- Covers the rotating spline nut under a robot's arm, and carries the buffer that ends the tool shaft's upward travel.
- Datum: the arm's lower face, z = 0, on the shaft's axis. The face is 84 mm across, with a 56 mm bore and four M3 threads on a 75 mm circle.
- The nut's tail, 35 mm across, turns inside and ends at z = -30. Its bearing ends 2 mm above the face, inside the bore.
- Buffer: a urethane ring 41 mm across and 5 thick, with a spigot 26.6 across and 3 long that is pressed in from below. A 20 mm shaft passes through.
- To keep the stroke, the buffer's seat must not lie below z = -36.
- A collar on the shaft pushes up on the buffer with 840 N, and can arrive at 1.04 m/s with 11 kg. The lift's spinning nut, belt drive and motor stop with it, and act like about 15 kg more.
- 400 a year; dry air, people nearby.

The collar's blow pushes the cap up against the arm, so the screws only hold the cap's weight. The cap is turned from aluminium 6061-T6, which needs no mould or paint. Acetal turns cleanly too, and needs neither, but is too weak for the blow, as worked out below.

The lower part is 42 mm outside, just wider than the buffer, with a 37 mm bore that clears the turning tail by 1 mm. The floor is 3 mm thick and ends at z = -34, also 1 mm clear of the tail. Its 26 mm hole grips the buffer's spigot.

The thinnest wall is 2.5 mm. Its ring has 310 mm², so 840 N gives 2.7 MPa. The floor, which overhangs 5.5 mm inside that wall, bends at just under 10 MPa. The moving mass, 26 kg with the spinning drive, adds a blow of about 14 J, which the buffer softens. Even if the buffer gives by half, 2.5 mm, the force peaks at 11 kN or more: 36 MPa in the wall, but about 130 MPa in the floor, twice acetal's yield of about 65 MPa.

So the cap is of aluminium 6061-T6, which yields at about 275 MPa, twice what the floor bears at 11 kN. A buffer that gives less raises the force, and the blow is still to be tested.

A cone spreads the load to an 84 mm flange, 3 mm thick, on the arm's face. A rim 55.8 mm across rises 1.5 mm into the bore to centre the cap, and stops short of the bearing.

The model, in CadQuery:

```python
"""Nut cap, turned from aluminium 6061-T6. The arm's lower face, z = 0 in the brief, lies at z = 258 here; +z is up in both."""

import cadquery as cq

CLEARANCE = {3: 3.4, 4: 4.5, 5: 5.5, 6: 6.6, 8: 9, 12: 13.5}

lead_in = 0.5
chin_z = 258
nut_body_d = 56
cap_d, cap_bottom, cap_cone, cap_flange, cap_bore, cap_floor_t, cap_circle = 42, 224, (240, 64), (84, 3), 37, 3, 75
buffer_seat = 26

flange_z = chin_z - cap_flange[1]
spigot_r, spigot_top = nut_body_d / 2 - 0.1, chin_z + 1.5

# A half section (r, z)
cap_section = [
    (buffer_seat / 2, cap_bottom + lead_in),
    (buffer_seat / 2 + lead_in, cap_bottom),
    (cap_d / 2 - lead_in, cap_bottom),
    (cap_d / 2, cap_bottom + lead_in),
    (cap_d / 2, cap_cone[0]),
    (cap_cone[1] / 2, flange_z),
    (cap_flange[0] / 2 - lead_in, flange_z),
    (cap_flange[0] / 2, flange_z + lead_in),
    (cap_flange[0] / 2, chin_z),
    (spigot_r, chin_z),
    (spigot_r, spigot_top - lead_in),
    (spigot_r - lead_in, spigot_top),
    (nut_body_d / 2 - 3, spigot_top),
    (nut_body_d / 2 - 3, flange_z),
    (cap_bore / 2, cap_cone[0] + 5),
    (cap_bore / 2, cap_bottom + cap_floor_t),
    (buffer_seat / 2, cap_bottom + cap_floor_t),
]

cap_holes = (
    cq.Workplane("XY", origin=(0, 0, flange_z))
    .polarArray(cap_circle / 2, 45, 360, 4)
    .circle(CLEARANCE[3] / 2)
    .extrude(cap_flange[1])
)

result = (
    cq.Workplane("XZ")
    .polyline(cap_section)
    .close()
    .revolve(360, (0, 0, 0), (0, 1, 0))
    .cut(cap_holes)
)
```
